- One of the four points on which a 45 g toy quadcopter stands and lands. It should grip smooth tables and soften landings.
- Datum: the underside of the motor pod, about 6 mm across.
- A 2.0 mm hole runs up through the pod's 1.1 mm floor. Above the floor the space is 4.2 mm wide, and the motor starts 2.9 mm above the datum, with two thin leads under it.
- The pod's underside must be 1.1 mm off the ground.
- Standing load: 0.045 x 9.81 / 4 = 0.11 N. In a 1.5 m fall one foot may land first, with 0.66 J.
- Pushed in by hand from below, and it must stay in.
- 800,000 a year.

Grip and a soft landing call for an elastomer, and a soft part can also hold itself in the hole. So the foot is one TPE moulding with a barbed stem and needs no glue.

The stem is 2.0 mm thick and 1.1 mm long, just filling the hole. Above it the barb widens to 2.6 mm, 0.3 mm over the edge all round, and then tapers to 1.4 mm so that it finds the hole and squeezes through. Its top ends 1.8 mm above the pod's underside, 1.1 mm short of the motor.

The pad is 4.0 mm across and 1.1 mm high, inside the edge of the pod. Its lower rim is rounded by 0.5 mm. The same softness lets the barb strip straight out of the mould.

CAD program (CadQuery, mm):

```python
"""Foot. z = 0 is the ground; the pod's underside, from which the brief measures, is at z = HEEL_Z."""

import cadquery as cq

HEEL_Z = 1.1
POD_FLOOR = 2.2
FOOT_D, FOOT_STEM, FOOT_BARB = 4.0, 2.0, 2.6

stem = FOOT_STEM / 2
foot = (
    cq.Workplane("XZ")
    .polyline([
        (0, 0),
        (FOOT_D / 2 - 0.1, 0),
        (FOOT_D / 2, HEEL_Z),
        (stem, HEEL_Z),
        (stem, POD_FLOOR),
        (FOOT_BARB / 2, POD_FLOOR),
        (FOOT_BARB / 2, POD_FLOOR + 0.15),
        (stem - 0.3, POD_FLOOR + 0.7),
        (0, POD_FLOOR + 0.7),
    ])
    .close()
    .revolve(360, (0, 0, 0), (0, 1, 0))
    .edges("%CIRCLE and <Z")
    .fillet(0.5)
)

result = foot
```
